Safety laser scanners hang at both rear corners of a warehouse truck, close to the floor. Each needs protection from below against kicks, boards and debris.

Take the centre of the corner's curve as datum, with distances measured outward along the corner's middle line.

- The truck's skirt is 12 mm steel, curved to 150 mm outside radius. Its lower edge is 45 mm above the floor and free for fixing.
- The scanner's body reaches from 157 to 255 mm and is 106 mm wide. Its lowest point is 8 mm above the skirt's lower edge, and it looks out just above that.
- The scanner is taken out downward.
- A bumper band above reaches 265 mm out and is 190 mm wide; stay inside it.
- Keep at least 30 mm off the floor, fixings included.
- A foot may press down with 800 N at the outer edge.
- 400 a year.

The scanner leaves downward and sees just above the skirt's edge, so the guard has to be a thin, removable plate under that edge. I cut it by laser from 8 mm S235 and powder coat it. Its top lies flush against the skirt, 8 mm below the scanner, and its underside is 37 mm off the floor.

The plate is 170 mm wide and ends at 255 mm, level with the scanner's body and 10 mm inside the bumper. The outer corners have 50 mm radii, so they don't catch.

Two 6.6 mm holes lie on a 144 mm radius, the middle of the skirt's thickness, 25° to either side. M6 button screws go up into the skirt's edge.

The plate runs inward to 112 mm, behind the screws. That heel bears on the skirt when a foot presses outside. Bending is greatest at the screws: 800 N x 125 mm over 1,670 mm³, or 60 MPa.

The model, in CadQuery:

```python
"""Scanner shelf."""

import math
import cadquery as cq

SIDES = (-1, 1)  # one screw hole on either side of the corner's middle line
CLEAR = {3: 3.4, 4: 4.5, 5: 5.5, 6: 6.6, 8: 9, 10: 11, 12: 13.5, 16: 17.5}
SKIRT_T = 12
CORNER_R = 150
GUARD_OUT = 265
GUARD_HALF = 95
GUARD_T = 8
SHELF_ANGLE = 25

HOLE_R = CORNER_R - SKIRT_T / 2
SHELF_HOLES = [
    (HOLE_R * math.cos(math.radians(s * SHELF_ANGLE)), HOLE_R * math.sin(math.radians(s * SHELF_ANGLE)))
    for s in SIDES
]

shelf = (
    cq.Workplane("XY")
    .box(GUARD_OUT - 10 - 112, 2 * (GUARD_HALF - 10), GUARD_T, centered=(False, True, False))
    .translate((112, 0, -GUARD_T))
)
shelf = shelf.edges("|Z and <X").fillet(10)
shelf = shelf.edges("|Z and >X").fillet(50)
shelf = (
    shelf.faces(">Z")
    .workplane(origin=(0, 0, 0))
    .pushPoints(SHELF_HOLES)
    .hole(CLEAR[6])
)

result = shelf
```
